The owner's controls on a robotic mower sit in this housing; 30,000 a year. Positions are x/y in mm, x forward of the rear axle, with z from the lid's top.

- Lid: four screws come up from below at 63/±31 and 174/±30. A 2 mm foam ring seals the joint.
- Surrounding covers leave an opening of 138 × 87, centred at 119.5/0.
- Display board, 64 × 66, centred at 102/0, upper face z 26.6, holes ±28/±29 from there. Digits at x 112, y ±4.5 and ±13.5. Keys at x 85, y ±7 and ±21, with stems to z 35.1. A 0.2 foil, 82 × 76, covers them.
- Stop button, 40 × 72, at 163/0, rests with its lower edge at z 22 and travels 6 on two springs at y ±9. A foot at each end, 12 wide and 3 high, reaches out to y ±38.5. Its magnets, at y ±23, work sensor boards on the lid, upper face z 10.1.

Rain falls on it, and people hit the button hard.

Electronics must stay dry while the stop button moves in the rain, so the button gets a pocket with a closed floor and the magnets act through it. Nothing that moves passes the wall. The housing is moulded in ASA for the sun.

- The pocket's floor lies at z 13.5 to 16, just above the sensor boards. Two pegs centre the springs, and a slot 6 mm wide on each side drains it.
- Side windows above the slots take bonded keepers that hold the button in.
- The wall ends 1.2 mm above the lid, while the four screw bosses stand on it. The 2 mm foam is thus squeezed by 40 %, whatever the screws' torque.
- The roof is 2.5 mm under a 0.2 mm recess for the foil. Keys get 12 mm holes, so the foil can flex. Each digit has its own window, and the webs between carry the foil.
- The display board hangs from four bosses, which leaves the key stems 0.2 mm below the foil.

The part in build123d (millimetres):

```python
"""Console. Here z counts from the ground, and the lid's top lies at 195."""

from math import atan2, cos, radians, tan
from build123d import *

ADD = Mode.ADD
CUT = Mode.SUBTRACT
SIDES = (-1, 1)  # right, left


def both(points):
    """Places on the left, each followed by its twin on the right."""
    return [(x, side * y) for x, y in points for side in (1, -1)]


def whole(half):
    """The corners (x, y, radius) of a symmetric plan, from those of its left half."""
    return half + [(x, -y, r) for x, y, r in reversed(half) if y]


def oblong(x0, x1, y0, y1, radius=0):
    return [(x1, y1, radius), (x0, y1, radius), (x0, y0, radius), (x1, y0, radius)]


WALL = 2.5
DRAFT = 1
BOSS = 8.4
PILOT = 3.3
SMALL_BOSS = 6
SMALL_PILOT = 2.3
BOARD = 1.6
LID_TOP = 195
CONSOLE, CONSOLE_TOP, PANEL = oblong(52, 187, -42, 42, 12), 230.5, oblong(56, 138, -38, 38, 9)
FOIL = 0.2
STOP_X = 163
STOP_Z = 217
STOP_TRAVEL = 6
STOP_SPRINGS = (-9, 9)
STOP_DRAIN = oblong(-3, 3, 0, 2)
CONSOLE_SCREWS, DISPLAY_AT, DISPLAY_Z, DISPLAY_HOLES = both([(63, 31), (174, 30)]), (102, 0), 220, both([(-28, 29), (28, 29)])
KEYS = [(-17, y) for y in (-21, -7, 7, 21)]
DIGITS = [(10, y) for y in (13.5, 4.5, -4.5, -13.5)]
KEY_HOLE = 12


def contour(corners, z=0, inset=0):
    """A closed line at height z through corners (x, y) or (x, y, radius), moved inward by inset."""
    points = [Vector(c[0], c[1], z) for c in corners]
    hand = 1 if sum(a.cross(b).Z for a, b in zip(points, points[1:] + points[:1])) > 0 else -1
    turns = []
    for k, point in enumerate(points):
        arrive, leave = (point - points[k - 1]).normalized(), (points[(k + 1) % len(points)] - point).normalized()
        bend = atan2(arrive.cross(leave).Z, arrive.dot(leave))
        point += Vector(0, 0, hand).cross(arrive + leave) * (inset / (1 + cos(bend)))
        radius = corners[k][2] if len(corners[k]) > 2 else 0
        radius = radius and max(radius - inset * hand * (1 if bend > 0 else -1), 0.5)
        reach = radius * tan(abs(bend) / 2)
        turns.append((point - arrive * reach, point + (leave - arrive).normalized() * radius * (1 / cos(bend / 2) - 1) if radius else None, point + leave * reach))
    edges = []
    for turn, following in zip(turns, turns[1:] + turns[:1]):
        if turn[1] is not None:
            edges.append(Edge.make_three_point_arc(*turn))
        edges.append(Edge.make_line(turn[2], following[0]))
    return Wire(edges)


class Lofted(BasePartObject):
    """A solid through closed lines."""

    def __init__(self, lines, smooth=False, mode=ADD):
        super().__init__(Solid.make_loft(lines, ruled=not smooth), mode=mode)


class Drafted(Lofted):
    """A plan raised through levels (height, inset)."""

    def __init__(self, corners, *levels, plane=Plane.XY, mode=ADD):
        super().__init__([plane * contour(corners, z, inset) for z, inset in levels], mode=mode)


class Turned(BasePartObject):
    """A section (r, z) or (r, z, radius) revolved about z."""

    def __init__(self, section, mode=ADD):
        super().__init__(Solid.revolve(Face(Plane.XZ * contour(section)), 360, Axis.Z), mode=mode)


class Post(Turned):
    """A boss, or with CUT a cored hole: d across at its tip, wider toward its root."""

    def __init__(self, d, tip, root, draft=DRAFT, mode=ADD):
        super().__init__([(0, tip), (d / 2, tip), (d / 2 + abs(root - tip) * tan(radians(draft)), root), (0, root)], mode=mode)


class Bore(Post):
    """A parallel hole or seat."""

    def __init__(self, d, start, end):
        super().__init__(d, start, end, draft=0, mode=CUT)


class Pilot(Turned):
    """The cored hole for a thread-forming screw, with a lead-in at its mouth."""

    def __init__(self, d, floor, mouth):
        way, lean = (1 if mouth > floor else -1), abs(mouth - floor) * tan(radians(0.55)) / 2
        super().__init__([(0, floor), (d / 2 - lean, floor), (d / 2 + lean, mouth - way * 0.5), (d / 2 + lean + 0.4, mouth), (0, mouth)], mode=CUT)


STOP_POCKET = oblong(STOP_X - 20.6, STOP_X + 20.6, -39, 39, 9)
STOP_FLOOR = STOP_Z - STOP_TRAVEL
KEEPER = oblong(-5, 5, 0, 3.5)

foot, roof = LID_TOP + 1.2, CONSOLE_TOP - FOIL - WALL
with BuildPart() as room:
    Drafted(CONSOLE, (foot - 1, 1.5), (roof, 2.6))
    Drafted(whole([(200, 50, 0), (STOP_X - 12, 50, 0), (STOP_X - 18.5, 39, 0), (STOP_X - 23.4, 33, 0)]), (STOP_FLOOR - WALL, 0.4), (CONSOLE_TOP, 0), mode=CUT)
with BuildPart() as console:
    Drafted(CONSOLE, (foot, -1.2), (CONSOLE_TOP - 1, 0), (CONSOLE_TOP, 1))
    add(room.part, mode=CUT)
    Drafted(STOP_POCKET, (STOP_FLOOR, 0.2), (CONSOLE_TOP + 1, -0.15), mode=CUT)
    Drafted(PANEL, (CONSOLE_TOP - FOIL, 0), (CONSOLE_TOP + 1, 0), mode=CUT)
    with Locations(DISPLAY_AT):
        with Locations(*DIGITS):  # the webs between these windows carry the foil
            Drafted(oblong(-5.5, 5.5, -3.7, 3.7, 1), (roof - 1, 0), (CONSOLE_TOP, 0.1), mode=CUT)
        with Locations(*KEYS):
            Bore(KEY_HOLE, roof - 1, CONSOLE_TOP)
        with Locations(*DISPLAY_HOLES):
            Post(SMALL_BOSS, DISPLAY_Z + BOARD, roof + 0.5)
            Pilot(SMALL_PILOT, roof + 1, DISPLAY_Z + BOARD)
    for places, root in ((CONSOLE_SCREWS[:2], roof), (CONSOLE_SCREWS[2:], STOP_FLOOR - WALL)):
        with Locations(*places):
            Post(BOSS, LID_TOP, root + 0.5, draft=0.6)
            Pilot(PILOT, root, LID_TOP)
    with Locations(*[(STOP_X, y) for y in STOP_SPRINGS]):
        Post(4.4, STOP_FLOOR + 8, STOP_FLOOR - 0.5)
    for side in SIDES:  # windows for the stop button's keepers, and its pocket's drains
        for window, z in ((KEEPER, STOP_Z + 3), (STOP_DRAIN, STOP_FLOOR)):
            Drafted(window, (side * 38, 0), (side * 45, 0), plane=Plane.XZ.shift_origin((STOP_X, 0, z)), mode=CUT)

result = console.part
```
